- Permanent pivot of a hand nipper with two crossed levers.
- Datum: the plane where the two joint plates meet. Each plate reaches 3.25 mm from it and has a 5.0 mm bore, countersunk at 90° to 6.6 mm on its outer face.
- The front plate must turn freely through 92°. The rear plate must hold the pivot fast.
- Both ends flush, since the tool is wiped and goes into a pouch.
- No gap may be left between the plates, or the cutting edges step.
- Load: 1,380 N across the joint in a hard squeeze.
- Alcohol, tap water and a drop of oil.
- 200,000 a year, at low cost.

The pivot has to run in one plate and grip the other, so its two halves differ. It is headed from cold-drawn 304 wire, which resists rust and stays soft enough to form, and ground where it runs and seats.

The journal is 4.97 mm, which gives 0.03 mm of play in the front bore. Shear is 1,380 / 19.4 = 71 MPa. The bearing length under the head is 2.4 mm, so the pressure is 1,380 / (4.97 × 2.4) = 116 MPa.

The head is a 90° cone, 6.2 mm across, with a 0.2 mm straight rim in place of a feather edge. The tail is rolled down at assembly. It fills the rear countersink and swells the shank to 5.0 mm, but only from 1 mm behind the joint plane, so the front plate stays free. There is no shoulder, so the rolling pulls the plates together.

The model, in CadQuery:

```python
"""Rivet. As set: the ground shank is a journal for the front lever, and the tail fills the rear one."""

import cadquery as cq

THICK = 6.5
HEAD_D, HEAD_LAND = 6.2, 0.2
BORE, RIVET_PLAY = 5, 0.03
SWELL_FROM = -1  # rolling the tail down swells the shank as far as this, in the rear lever only
SINK = HEAD_D + 2 * HEAD_LAND


def rivet_profile(tail):
    """Radius and height from the head down; tail: the points of the far end."""
    journal, top = (BORE - RIVET_PLAY) / 2, THICK / 2
    rim = top - HEAD_LAND
    return [(0, top), (HEAD_D / 2, top), (HEAD_D / 2, rim), (journal, rim - HEAD_D / 2 + journal), *tail]


bore, sink, back = BORE / 2, SINK / 2, -THICK / 2
rivet = (
    cq.Workplane("XZ")
    .polyline(
        rivet_profile(
            [
                (bore - RIVET_PLAY / 2, SWELL_FROM),
                (bore, SWELL_FROM),
                (bore, back + sink - bore),
                (sink, back),
                (0, back),
            ]
        )
    )
    .close()
    .revolve(360, (0, 0), (0, 1))
)

result = rivet
```
